Pressure body of a DN 200 butterfly valve clamped between PN 25 pipe flanges; water at 25 bar; 400 a year. Datum: front pipe face and bore axis; x runs along the shafts.
- Ring: 15 to 89 mm behind the datum, within 268 mm diameter; twelve M24 pipe bolts on 310 mm straddle the shafts.
- Seat stack and retainer: 210 mm recess, floor at 28.38; four M6 at 45° on 248 mm.
- Shafts: axis 54 behind, 2 above; 31 x 70 mm bushes start at x = ±91, 26 kN each.
- Disc edge: 96 mm radius sphere about the bore axis at 54.
- Cover, x = -181: thrust pocket 40 x 8, gasket seat 53.3 x 0.2, two M8 at ±24 diagonally (front one up), M6 earth screw at 26 back, 29 up.
- Packing: 35 mm bore, x = 164 to 186. Gland above it: 60 x 82 mm, two M6 at ±33 vertically, turned from the body side.
- Actuator face, x = 203: ISO 5211 F12, 85 x 6 recess.

A pressure ring with two necks and a flange is a casting: steel, sand cast with 2° draft, then machined. Both necks are honed in line, because the two bushes carry one disc.

The ring is thinnest round the seat recess, 13 mm, where 25 bar gives 2.5 x 105 / 13 = 20 MPa. It need not be solid out to 268 mm. A rim at the back makes the pipe face, and four ribs at 45° carry the retainer's screws.

The necks have to pass between the pipe bolts. At most 48 mm high there, they clear an M24 bolt by 2 mm, and the thinnest neck wall is 6.5 mm. Short lugs carry the bushes into the bore to x = 91, close to the disc, which keeps the shafts' bending lever short.

The gland sits in a pocket below the actuator face with 1 mm of room round it. Its 6 mm floor takes the screws from below, and a small drain leads out of the recess.

The part in FreeCAD (millimetres):

```python
"""Body."""

import math

import FreeCAD as App
import Part
from FreeCAD import Vector

FACE_R, LENGTH = 134, 89  # goes between EN 1092-1 type 11 flanges, PN 10 to 25; face to face EN 558 series 16
AXIS_Y, ECCENTRIC = 54, 2  # the two offsets: the shafts lie behind the seat and above the centre
BAND_R, BACK_RIM = 118, 10
BORE_R, BACK_BORE_R = 98, 103  # narrow at the front, where its shoulder backs the seat
RIB_W, RIB_R = 26, 133
DRAFT, CAST_FILLET = 2, 4
PAD_X, PAD_W, PAD_H, PAD_T, MOUNT_X = 181, 68, 76, 15, 203
NECK_ROOT = [(108, 55, 50, 12), (116, 55, 50, 12), (120, 50, 45, 9), (124, 48, 44, 8)]  # x, width, height, corner
LONG_NECK = NECK_ROOT + [(134, 48, 44, 8), (136.5, 51, 48, 8), (157, 51, 48, 8), (162, 60, 49, 14), (MOUNT_X - 12, 60, 49, 14)]
SHORT_NECK = [(-x, *size) for x, *size in NECK_ROOT] + [(-160, 48, 44, 8), (PAD_T - PAD_X, PAD_W, PAD_H, 6), (-PAD_X, PAD_W, PAD_H, 6)]
LUG_X, LUG_R = 91, 20  # bearing lugs in the bore
FLANGE_D, FLANGE_W, FLANGE_T = 146, 112, 12
POCKET_X, GLAND_WALL, DRAIN = 186, 6, (6, 2)  # the floor of the gland's pocket, the wall round it, and its drain
GLAND_BOSS_X, COLLAR = POCKET_X - GLAND_WALL, (62, 51, 15, 2.7)  # behind the boss: width, height, corner, length
MOUNT_PCD, MOUNT_RECESS_D, MOUNT_RECESS = 125, 85, 6  # ISO 5211 F12, four M12
MOUNT_BOLTS = [(a * MOUNT_PCD / 8**0.5, b * MOUNT_PCD / 8**0.5) for a, b in ((1, 1), (-1, 1), (-1, -1), (1, -1))]
CLEAR = {6: 6.6, 8: 9, 12: 13.5}  # clearance holes
THREAD_DEPTH = {6: 15, 12: 16}
RETAINER_RIM, RETAINER_T, RECESS_R = 15, 25, 105
SCREW_R = 124
RETAINER_SCREWS = [(a * SCREW_R / 2**0.5, b * SCREW_R / 2**0.5) for a, b in ((1, 1), (-1, 1), (-1, -1), (1, -1))]
GASKET_T, FRONT_SHIM_T, SQUEEZE = 0.5, 2, 0.06  # the thin back shim places the seat, the thick front one gives; each is drawn as it first beds in
SEAT_T = 1
SEAT_BACK = RETAINER_T + FRONT_SHIM_T - SQUEEZE + SEAT_T
RECESS_Y = SEAT_BACK + GASKET_T - SQUEEZE
SLEEVE_D = 31
THRUST_D = 40
THRUST_DEPTH = 8
PACKING_D, PACKING_H, BACKUP_H, BUSHING_H = 35, 5, 3, 16
LEAD_IN = 0.7
GLAND_R = 30
GLAND_END_R = 8
GLAND_PITCH = 33
GLAND_X = POCKET_X + 7  # on new rings; 2 of this travel seat them, 5 are left to retighten
BUSHING_X = GLAND_X - BUSHING_H
PACKING_X = BUSHING_X - 2 * PACKING_H - BACKUP_H
COVER_PITCH = 24
COVER_SCREWS = [(-COVER_PITCH, COVER_PITCH), (COVER_PITCH, -COVER_PITCH)]
EARTH_SCREW = (26, 29)
COVER_GASKET_D, GASKET_SEAT = (43, 53), 0.2


def across_shaft(x, u=0, v=0):
    """The point (u, v) of the plane square to the shafts at x, in the body's coordinates."""
    return Vector(x, AXIS_Y + u, ECCENTRIC + v)


def along_shaft(x, diameter, length, u=0, v=0):
    """A cylinder parallel to the shafts, from x toward +X."""
    return Part.makeCylinder(diameter / 2, length, across_shaft(x, u, v), Vector(1, 0, 0))


def outline(place, start, steps):
    """A closed wire from start: a step of one point is a line, a step of two an arc through the first."""
    edges, here = [], place(*start)
    for *through, end in steps:
        there = place(*end)
        if through:
            curve = Part.Arc(here, place(*through[0]), there)
        else:
            curve = Part.LineSegment(here, there)
        edges.append(curve.toShape())
        here = there
    return Part.Wire(edges)


def turned(points):
    """A solid turned about the Y axis, its seam in line with a rib."""
    profile = Part.makePolygon([Vector(x, y, 0) for x, y in points + points[:1]])
    solid = Part.Face(profile).revolve(Vector(0, 0, 0), Vector(0, 1, 0), 360)
    return solid.rotated(Vector(0, 0, 0), Vector(0, 1, 0), 45)


def neck(rows):
    """A neck through its sections, drafted both ways from the parting."""
    draft = math.radians(DRAFT)
    lean = (math.pi / 2 - draft) / 2  # to the middle of a corner's arc
    sections = []
    for x, width, height, corner in rows:
        w, h = width / 2, height / 2
        cu = w - corner
        cv = h - cu * math.tan(draft) - corner / math.cos(draft)
        mu, mv = cu + corner * math.cos(lean), cv + corner * math.sin(lean)
        eu, ev = cu + corner * math.sin(draft), cv + corner * math.cos(draft)
        steps = [
            [(w, cv)],
            [(mu, mv), (eu, ev)],
            [(0, h)],
            [(-eu, ev)],
            [(-mu, mv), (-w, cv)],
            [(-w, -cv)],
            [(-mu, -mv), (-eu, -ev)],
            [(0, -h)],
            [(eu, -ev)],
            [(mu, -mv), (w, -cv)],
        ]
        sections.append(outline(lambda u, v: across_shaft(x, u, v), (w, -cv), steps))
    return Part.makeLoft(sections, True, True)


def ribs_outline(y, hub_r, inset):
    """The crossed ribs and their hub at y, drawn in by inset."""
    r, w, end = hub_r - inset, RIB_W / 2 - inset, RIB_R - inset
    corner, root = CAST_FILLET - inset, CAST_FILLET + inset
    root_x = math.sqrt((r + root) ** 2 - (w + root) ** 2)
    hub_x, hub_y = root_x * r / (r + root), (w + root) * r / (r + root)

    # the middles of the arcs at the root and at the corner
    lean = math.atan2(w + root, root_x) / 2 + math.radians(225)
    mid_x, mid_y = root_x + root * math.cos(lean), w + root + root * math.sin(lean)
    bulge = corner * (1 - 0.5**0.5)

    def at(angle, u, v):
        c, s = math.cos(math.radians(angle)), math.sin(math.radians(angle))
        return (u * c - v * s, u * s + v * c)

    steps = []
    for angle in (45, 135, 225, 315):
        following = angle + 90
        steps += [
            [at(angle, end, w - corner)],
            [at(angle, end - bulge, w - bulge), at(angle, end - corner, w)],
            [at(angle, root_x, w)],
            [at(angle, mid_x, mid_y), at(angle, hub_x, hub_y)],
            [at(angle + 45, r, 0), at(following, hub_x, -hub_y)],
            [at(following, mid_x, -mid_y), at(following, root_x, -w)],
            [at(following, end - corner, -w)],
            [at(following, end - bulge, bulge - w), at(following, end, corner - w)],
        ]
    return outline(lambda u, v: Vector(u, y, v), at(45, end, corner - w), steps)


def body_casting(stock=0):
    """Ring, ribs and necks, with stock on the front face, toward the retainer, and on the pipe face at the back."""
    slope = math.tan(math.radians(DRAFT))
    front, back, rim = RETAINER_RIM - stock, LENGTH + stock, LENGTH - BACK_RIM
    band = lambda y: BAND_R + (y - RETAINER_RIM) * slope
    ring = turned(
        [(0, front), (band(front), front), (band(rim - 3), rim - 3), (FACE_R, rim), (FACE_R - (back - rim) * slope, back), (0, back)]
    )
    ring = ring.makeFillet(CAST_FILLET, [e for e in ring.Edges if abs(e.CenterOfMass.y - (rim - 3)) < 0.01])
    hub_r = band(rim + 1) - 0.3
    ribs = Part.makeLoft(
        [ribs_outline(rim + 1, hub_r, 0), ribs_outline(front, hub_r, (rim + 1 - front) * slope)], True, True
    )
    bore = turned(
        [(0, front), (BORE_R + (AXIS_Y - front) * slope, front), (BORE_R, AXIS_Y), (BORE_R + (BACK_BORE_R - BORE_R) * (back - AXIS_Y) / (LENGTH - AXIS_Y), back), (0, back)]
    )
    lug_points = [(LUG_X - 2, 0), (LUG_X, LUG_R - 2), (LUG_X + 2, LUG_R), (BORE_R - 3, LUG_R), (BORE_R + 6, LUG_R + 2), (BORE_R + 6, 0)]
    lug_profile = Part.makePolygon([across_shaft(x, r) for x, r in lug_points + lug_points[:1]])
    lug = Part.Face(lug_profile).revolve(across_shaft(0), Vector(1, 0, 0), 360)
    return (
        ring.fuse(ribs)
        .fuse(neck(LONG_NECK))
        .fuse(neck(SHORT_NECK))
        .cut(bore)
        .fuse(lug)
        .fuse(lug.mirror(Vector(0, 0, 0), Vector(1, 0, 0)))
    )


def gland_prism(x, length, grow=0):
    """A rounded diamond from x: tangents from a middle circle to two end circles."""
    r, end_r = GLAND_R + grow, GLAND_END_R + grow
    lean = math.acos((r - end_r) / GLAND_PITCH)
    ax, ay = r * math.sin(lean), r * math.cos(lean)
    bx, by = end_r * math.sin(lean), GLAND_PITCH + end_r * math.cos(lean)
    steps = [
        [(0, GLAND_PITCH + end_r), (-bx, by)],
        [(-ax, ay)],
        [(-r, 0), (-ax, -ay)],
        [(-bx, -by)],
        [(0, -GLAND_PITCH - end_r), (bx, -by)],
        [(ax, -ay)],
        [(r, 0), (ax, ay)],
        [(bx, by)],
    ]
    wire = outline(lambda u, v: across_shaft(x, u, v), (bx, by), steps)
    return Part.Face(wire).extrude(Vector(length, 0, 0))


flange_w = FLANGE_W / 2
flange_h = math.sqrt((FLANGE_D / 2) ** 2 - flange_w**2)
flange_wire = outline(
    lambda u, v: across_shaft(MOUNT_X - FLANGE_T, u, v),
    (flange_w, -flange_h),
    [
        [(flange_w, flange_h)],
        [(0, FLANGE_D / 2), (-flange_w, flange_h)],
        [(-flange_w, -flange_h)],
        [(0, -FLANGE_D / 2), (flange_w, -flange_h)],
    ],
)
flange = Part.Face(flange_wire).extrude(Vector(FLANGE_T, 0, 0))
flange = flange.cut([along_shaft(MOUNT_X - FLANGE_T, CLEAR[12], FLANGE_T, u, v) for u, v in MOUNT_BOLTS])

collar = Part.makeBox(
    COLLAR[3], COLLAR[0], COLLAR[1], across_shaft(GLAND_BOSS_X - COLLAR[3], -COLLAR[0] / 2, -COLLAR[1] / 2)
)
collar = collar.makeFillet(COLLAR[2], [e for e in collar.Edges if e.BoundBox.XLength > 1])

body = (
    body_casting()
    .fuse(flange)
    .fuse(gland_prism(GLAND_BOSS_X, MOUNT_X - FLANGE_T - GLAND_BOSS_X, 1 + GLAND_WALL))
    .fuse(collar)
    .cut(gland_prism(POCKET_X, MOUNT_X - POCKET_X, 1))
)

body = body.cut(Part.makeCylinder(RECESS_R, RECESS_Y - RETAINER_RIM, Vector(0, RETAINER_RIM, 0), Vector(0, 1, 0)))
body = body.cut(
    [Part.makeCylinder(6 / 2, THREAD_DEPTH[6], Vector(x, RETAINER_RIM, z), Vector(0, 1, 0)) for x, z in RETAINER_SCREWS]
)

body = body.cut(along_shaft(-PAD_X, SLEEVE_D, MOUNT_X + PAD_X))
body = body.cut(along_shaft(MOUNT_X - MOUNT_RECESS, MOUNT_RECESS_D, MOUNT_RECESS))
body = body.cut(
    Part.makeBox(DRAIN[1], DRAIN[0], FLANGE_D, across_shaft(MOUNT_X - DRAIN[1], -DRAIN[0] / 2, -FLANGE_D))
)

lead_in_length = LEAD_IN / math.tan(math.radians(60 / 2))
body = body.cut(along_shaft(PACKING_X, PACKING_D, POCKET_X - PACKING_X))
body = body.cut(
    Part.makeCone(
        PACKING_D / 2,
        PACKING_D / 2 + LEAD_IN,
        lead_in_length,
        across_shaft(POCKET_X - lead_in_length),
        Vector(1, 0, 0),
    )
)
body = body.cut([along_shaft(GLAND_BOSS_X, CLEAR[6], GLAND_WALL, 0, v) for v in (GLAND_PITCH, -GLAND_PITCH)])

body = (
    body.cut(along_shaft(-PAD_X, THRUST_D, THRUST_DEPTH))
    .cut(along_shaft(-PAD_X, COVER_GASKET_D[1] + 0.3, GASKET_SEAT))
    .cut([along_shaft(-PAD_X, 8, PAD_T + 6, u, v) for u, v in COVER_SCREWS])
    .cut(along_shaft(-PAD_X, 6, PAD_T + 6, *EARTH_SCREW))
)

result = body.removeSplitter()
Part.show(result)
```
